A lever passes through a soldered bellows and brings a fuel float's motion into a dry space. Heights count from its pivot, positive on the dry side.
- Pivot pin: 2 mm, fixed across an 8.2 mm bore that runs from +3 to about -7 mm.
- Below that: a 13.5 mm throat down to -22.9 mm.
- Rocking: 6.9° one way, 7.9° the other.
- Bellows cuff: 16 mm bore, +7 to +9 mm, soldered.
- Dry end: drives a 3 mm thick link with a 3.05 mm hole, centred at +28.1 mm, while tilting in it. From +13 to +17 mm it passes a slot 6 mm wide that reaches 5 mm to the nearer side.
- Wet end: an arm 4 mm thick with a 4.2 mm hole seats at -26.5 mm, under washers (1.7 mm) and an M4 nut (3.2 mm).
- Test pressure of 3.45 bar thrusts about 110 N along it.
- 1,000 a year.

The lever must rock freely, close the bellows' end and drive a link with little play. It is turned from brass C360 in short lengths from each end, because it is 66 mm long and slender. Brass also takes the solder.

The hub is 8 mm in diameter, with only a 1 mm land, and tapers away on both sides. So it fits the 8.2 mm bore closely and still tilts. Its pin hole is reamed 2.05 mm to run on the pin. The thrust shears the pin at about 17 MPa.

The 5.5 mm shank clears the throat's lower end by 0.8 mm at 7.9°. It ends in a shoulder for the arm and a 4 mm tail, 10 mm long, for washers and nut.

A 15.9 mm disc, 2 mm thick, fills the cuff. Above it the stem tapers from 5 to 2.2 mm to stay inside the slot, and ends in a 3 mm ball that tilts and slides in the link's hole.

CAD program (CadQuery, mm):

```python
"""Bellows lever."""

from math import asin, cos
import cadquery as cq

SEAT_DEPTH = 18
PIN_RUN = 2.05
BELLOWS_BORE = 16
FOLDS = 10
FOLD_PITCH = 1.4
CUFF = 2
SPIGOT_D = BELLOWS_BORE - 0.1  # solder gap
HOLDER_T = 1.5
LEVER_D, HUB_D, HUB_LAND, HUB_L, LEVER_DROP, LEVER_TAIL = 5.5, 8, 1, 8, 26.5, 10
LEVER_RISE, STEM_D, STEM_NECK, BALL_D = 28.3, 5, 2.2, 3
BELLOWS_L = FOLDS * FOLD_PITCH + 2 * CUFF
ROCK_DEPTH = SEAT_DEPTH - HOLDER_T - BELLOWS_L / 2  # the lever rocks at the middle of the bellows, which then only bends
CAP_Z = ROCK_DEPTH - SEAT_DEPTH + HOLDER_T + BELLOWS_L - CUFF

BALL_NECK = LEVER_RISE - BALL_D / 2 * cos(asin(STEM_NECK / BALL_D))  # where the ball leaves the stem

profile = [
    (0, -LEVER_DROP - LEVER_TAIL),
    (4 / 2 - 0.5, -LEVER_DROP - LEVER_TAIL),
    (4 / 2, -LEVER_DROP - LEVER_TAIL + 0.5),
    (4 / 2, -LEVER_DROP),
    (LEVER_D / 2, -LEVER_DROP),
    # the hub is crowned, to rock in the holder's neck
    (LEVER_D / 2, -HUB_L / 2),
    (HUB_D / 2, -HUB_LAND / 2),
    (HUB_D / 2, HUB_LAND / 2),
    (LEVER_D / 2, HUB_L / 2),
    (LEVER_D / 2, CAP_Z),
    (SPIGOT_D / 2, CAP_Z),
    (SPIGOT_D / 2, CAP_Z + CUFF),
    (STEM_D / 2, CAP_Z + CUFF),
    (STEM_NECK / 2, BALL_NECK + 0.01),
    (0, BALL_NECK + 0.01),
]

ball = cq.Workplane("XY", origin=(0, 0, LEVER_RISE)).sphere(BALL_D / 2)
pin_hole = cq.Workplane("XZ").circle(PIN_RUN / 2).extrude(HUB_D, both=True)

lever = (
    cq.Workplane("XZ")
    .polyline(profile)
    .close()
    .revolve(360, (0, 0, 0), (0, 1, 0))
    .union(ball)
    .cut(pin_hole)
)

result = lever
```
